- Job: one of four corner posts of the welded pedestal under a palletizing robot.
- Heights from the floor: it stands on a foot plate whose top is at 15 mm and carries a top plate whose underside is at 497 mm.
- Leg centres form a square of 1,010 mm.
- Horizontal rails, 150 mm square, are welded to two adjacent faces, centred on the leg. They lie at 25 to 175 mm and at 347 to 497 mm.
- Worst load, robot at full reach in hard motion: 25 kN down or 12 kN up, with 4 kN sideways when the waist drive gives its peak torque.
- Indoors, dusty, painted after welding. The foot plate has a vent hole under the leg's middle.
- 2,400 a year.

The leg needs two flat faces for the rails, square ends for the plates, and stiffness in every direction. Square tube in S235 gives all of that with two saw cuts and welds without preheating.

- **Section:** 150 x 150 mm, the rails' own size, so the joints come flush and one tube is stocked.
- **Length:** 497 - 15 = 482 mm, cut square.
- **Wall:** 5 mm. The section has about 2,850 mm², so 25 kN gives 9 MPa. Sideways, 4 kN over half the 172 mm between the rails adds about 3 MPa. Strength is no issue; the outside size serves stiffness and the joints.

There are no holes: plates and rails are welded on, and the hollow vents through the foot.

The part in CadQuery (millimetres):

```python
"""Pedestal leg, upright along Z. The origin is at its middle, 256 mm above the floor."""

import cadquery as cq

TOP_PLATE = 25
PEDESTAL_HEIGHT = 520
POST, POST_WALL, POST_CORNER = 150, 5, 8
FOOT_THICK = 15
FACED = 2
LEG = PEDESTAL_HEIGHT + FACED - TOP_PLATE - FOOT_THICK

size = POST
wall = POST_WALL
corner = POST_CORNER
length = LEG

bore = (
    cq.Workplane("XY")
    .rect(size - 2 * wall, size - 2 * wall)
    .extrude(length / 2, both=True)
    .edges("|Z")
    .fillet(corner - wall)
)

tube = (
    cq.Workplane("XY")
    .rect(size, size)
    .extrude(length / 2, both=True)
    .edges("|Z")
    .fillet(corner)
    .cut(bore)
)

result = tube
```
